An emergency stop button must face the person loading a moving router table, just outside the table's right-hand edge.

Datum: the centre of the end face of a horizontal steel arm, 50 front to back and 25 high, which points outward from the frame.

- Button box: 68 square, back face 450 forward of the datum, its centre 138 up and 42 outward. It has two M4 screws from the front, 54 apart on a vertical line, and two M12 x 1.5 cable entries from behind, 22 apart on a level line.
- The table's side runs past 45 inboard of the arm's end. Nothing may enter that gap.
- Stay below the table's top, 197 above the datum, so that oversize sheets pass over.
- Loads: 750 N leaning on the button, or a 200 N sideways knock on its head, 85 ahead of the box's back.
- Bare hands will touch it. 30 a year.

One folded plate can reach from the arm to the button without entering the table's path. It is 8 mm S235, laser-cut and folded once, and welded flat against the arm's end.

A leg 70 wide rises from the arm into a strip 68 high, as high as the box, which runs forward beside the table. The front end folds outward, away from the table, into a 76 wide tab for the button. The top edge is 172 above the datum.

Leaning with 750 N acts 38 off the strip's mid-plane: 28,500 / (68 x 8² / 6) = 39 MPa. The side knock is worse. From the button's head to where the strip deepens is 440, so 200 x 440 / 725 = 121 MPa. Twist of 200 x 535 brings the leg to about 140, still well under the yield of 235.

At 8 thick the tab takes the M4 and M12 threads directly. Its outer corners have 5 radius, and the cut edges are brushed to a 0.3 chamfer.

The model, in CadQuery:

```python
"""Right button bracket. The datum, the centre of the arm's end face, lies at (0, 850, 652); x points outward, y back and z up."""

import cadquery as cq


def pair(half, middle=0):
    return (middle - half, middle + half)


BREAK = 0.3  # chamfer on cut edges that a hand meets
BUTTON_ARM, BUTTON_ARM_Y, BUTTON_ARM_Z = (335, 50, 25), 850, 652  # the arm's length, width and height; y and z of its middle
BUTTON_BRACKET, BUTTON_TAB, BUTTON_GLANDS = 8, 76, pair(11)
FRONT_BUTTON_Y, FRONT_BUTTON_Z = 400, 790  # the back of its box
BUTTON = (68, 53)
BUTTON_HOLES = pair(27)

thick, land, neck = BUTTON_BRACKET, 10, 60
low, top = pair(BUTTON[0] / 2, FRONT_BUTTON_Z)
front, back = pair(BUTTON_ARM[1] / 2 + land, BUTTON_ARM_Y)
foot = BUTTON_ARM_Z - BUTTON_ARM[2] / 2 - land
nose = FRONT_BUTTON_Y - 2 * land
flank = [(nose, top), (nose, low), (front - neck, low), (front, low - neck), (front, foot), (back, foot), (back, top - neck), (back - neck, top)]
inside = 1.25 * thick
outside = inside + thick

# Section of the folded sheet
piece = (
    cq.Workplane("XY", origin=(0, 0, foot))
    .moveTo(0, back)
    .lineTo(0, FRONT_BUTTON_Y + outside)
    .tangentArcPoint((outside, -outside))
    .lineTo(BUTTON_TAB, FRONT_BUTTON_Y)
    .lineTo(BUTTON_TAB, FRONT_BUTTON_Y + thick)
    .lineTo(outside, FRONT_BUTTON_Y + thick)
    .tangentArcPoint((-inside, inside))
    .lineTo(thick, back)
    .close()
    .extrude(top - foot)
)

outline = cq.Sketch().polygon(flank + flank[:1]).vertices().fillet(land)
piece = piece.intersect(cq.Workplane("YZ").placeSketch(outline).extrude(BUTTON_TAB, both=True))
piece = piece.edges("|Y and >X").fillet(5)

# Chamfer the sheet's rim: every edge but those across its thickness and the bend lines
across = (thick, top - low)
piece = piece.edges().filter(
    lambda e: not (e.geomType() == "LINE" and any(abs(e.Length() - length) < 1e-3 for length in across))
).chamfer(BREAK)

# Where the stop button sits on its bracket
button_seat = cq.Workplane("XZ", origin=(BUTTON_TAB - BUTTON[0] / 2, FRONT_BUTTON_Y, FRONT_BUTTON_Z))
screws = button_seat.pushPoints([(0, z) for z in BUTTON_HOLES]).circle(4 / 2).extrude(-thick)
glands = button_seat.pushPoints([(x, 0) for x in BUTTON_GLANDS]).circle(12 / 2).extrude(-thick)

result = piece.cut(screws).cut(glands)
```
